Two of these join the upper and lower rail of a pad frame that holds a stone slab by suction. The rails are 50 mm square tubes with corners of 7 mm radius, level, with centres 635 mm apart; your part stands between them and must lie flush with their front and back.

Zero is mid-height. A 10 mm plate that carries the frame's pivot meets your inner side from -128 to +128 mm, with a 30 mm square tube along its upper and lower edge. Diagonal braces, also 30 mm square, meet your outer side at 47 degrees from level, their axes 36 mm above and below zero. Plate, edge tubes and braces all lie flush with the frame's front.

The worst load comes with the slab flat. Each rail end of the part then takes 1.23 kN at right angles to the frame, and the plate holds the middle. Tests use twice that. The frame hangs from a crane, so weight counts. It works outdoors. We build 500 frames, so 1,000 pieces a year.

With flush faces asked for, the section is 50 mm square like the rails, and the length is what they leave: 635 - 50 = 585 mm. The open choice is the wall.

I take 3 mm in S355 tube. The pivot holds the plate at its centre, and the plate bends far more easily than the tube, so I count the lever from the rail's centre to mid-height, 317.5 mm. The bending moment is then at most 1.23 kN x 0.3175 m = 391 N m. The tube's section modulus is about 7,900 mm³, which gives 49 MPa, or 99 MPa at the test load, against a yield strength of 355 MPa. A heavier wall would only add weight to the hook.

Flat sides also suit the neighbours. The plate and the braces are welded to them without any notch or hole in the upright. Their front 5 mm faces the tube's rounded corner, and the weld fills the gap there. It also fills the groove at the rails, whose rounded corners leave the upright's front and back walls 1.3 to 7 mm clear. The part therefore needs nothing but two square saw cuts, and it is coated with the finished frame.

The part in build123d (millimetres):

```python
"""Upright, drawn lying down: x runs up it from mid-height, and z points to the frame's front."""

from build123d import *

TUBE, TUBE_WALL, TUBE_R = 50, 3, 5
ROW_PITCH = 635
UPRIGHT_LENGTH = ROW_PITCH - TUBE


def box_section(plane, w, h, wall, r):
    """A cold-formed hollow section to EN 10219."""
    with BuildSketch(plane, mode=Mode.PRIVATE) as section:
        RectangleRounded(w, h, r)
        RectangleRounded(w - 2 * wall, h - 2 * wall, r - wall, mode=Mode.SUBTRACT)
    return section.sketch


with BuildPart() as upright:
    extrude(box_section(Plane.YZ, TUBE, TUBE, TUBE_WALL, TUBE_R), UPRIGHT_LENGTH / 2, both=True)

result = upright.part
```
